Two of these tie the upper circuit board of a router card to its faceplate, one at each end; 8,000 a year.

- Datum: y from the faceplate's front, z from the board's top.
- Faceplate: its top flange reaches back to y = 17.5, with its underside at z = 4.8. It has a countersunk M3 hole at y = 14. The screw is driven from above, and nothing below it has a thread yet.
- Board: an M3 hole at y = 32, with a threaded post underneath.
- Load: up to 90 N along y, when someone tugs at a latched module. Assume that one bracket takes it all.
- Room: 8 mm to one side of the holes' line. On the board, another part begins at y = 39.8.
- Dry indoor air.

The flange's underside and the board are 4.8 mm apart, so the part is a strip with a step: one end flat under the flange, the other flat on the board. I make it 11 wide, which keeps 2.5 mm free at the side, and end it at y = 37.5.

Galvanised steel, 1.2 thick, is enough. The sheet's mid-planes are 3.6 apart, so with both ends clamped 90 N bends the step with 90 × 3.6 / 2 = 162 N·mm. Over 2.64 mm³ that is about 61 MPa.

A thread cut in 1.2 mm would have little more than two turns. The front hole is therefore 4.2, for a clinched M3 nut pressed in from below, and the rear one is a plain 3.4. Both lie on flats, clear of the bends. The part is stamped with two bends, and its rear corners are cut off.

The part in CadQuery (millimetres):

```python
"""Board bracket. y runs from the faceplate's front, z from the faceplate's lower edge: the board's top lies at z = 35."""

import math

import cadquery as cq

SIDES = (-1, 1)
M3_CLEAR = 3.4
FACE_H = 41
FACE_T = 1.2
SCREW_Y = 14
TRAY_Z = FACE_T
STANDOFF_L = 4
CLINCH_D = 4.2
BOARD_T, POST_L = 2.4, 25
MAIN_Z = TRAY_Z + STANDOFF_L
MAIN_TOP = MAIN_Z + BOARD_T
PORT_Z = MAIN_TOP + POST_L
PORT_TOP = PORT_Z + BOARD_T
EDGE_X = 166
BRACKET_POSTS = [(s * EDGE_X, 32) for s in SIDES]
BRACKET_W, BRACKET_T, BRACKET_END = 11, 1.2, 37.5
BRACKET_PATH = [(8, FACE_H - FACE_T - BRACKET_T / 2), (22, FACE_H - FACE_T - BRACKET_T / 2), (24.5, PORT_TOP + BRACKET_T / 2), (BRACKET_END, PORT_TOP + BRACKET_T / 2)]


def bent(path, t, r, width):
    """A tongue t thick along a path in y and z, stepping down between two level runs, centred on x = 0."""
    start, upper, lower, end = path
    h = t / 2
    angle = math.atan2(upper[1] - lower[1], lower[0] - upper[0])
    m = h * math.tan(angle / 2)  # mitre of the sheet's faces at the bends

    upper_out, upper_in = (upper[0] + m, upper[1] + h), (upper[0] - m, upper[1] - h)
    lower_in, lower_out = (lower[0] + m, lower[1] + h), (lower[0] - m, lower[1] - h)
    tongue = (
        cq.Workplane("YZ")
        .polyline([
            (start[0], start[1] + h), upper_out, lower_in, (end[0], end[1] + h),
            (end[0], end[1] - h), lower_out, upper_in, (start[0], start[1] - h),
        ])
        .close()
        .extrude(width / 2, both=True)
    )
    for (y, z), radius in [(upper_out, r + t), (upper_in, r), (lower_in, r), (lower_out, r + t)]:
        tongue = tongue.edges(cq.selectors.NearestToPointSelector((0, y, z))).fillet(radius)
    return tongue


holes = (
    cq.Workplane("XY")
    .moveTo(0, SCREW_Y).circle(CLINCH_D / 2)
    .moveTo(0, BRACKET_POSTS[0][1]).circle(M3_CLEAR / 2)
    .extrude(FACE_H)
)

bracket = (
    bent(BRACKET_PATH, BRACKET_T, BRACKET_T, BRACKET_W)
    .edges("|Z and >Y").chamfer(1.5)
    .cut(holes)
)

result = bracket
```
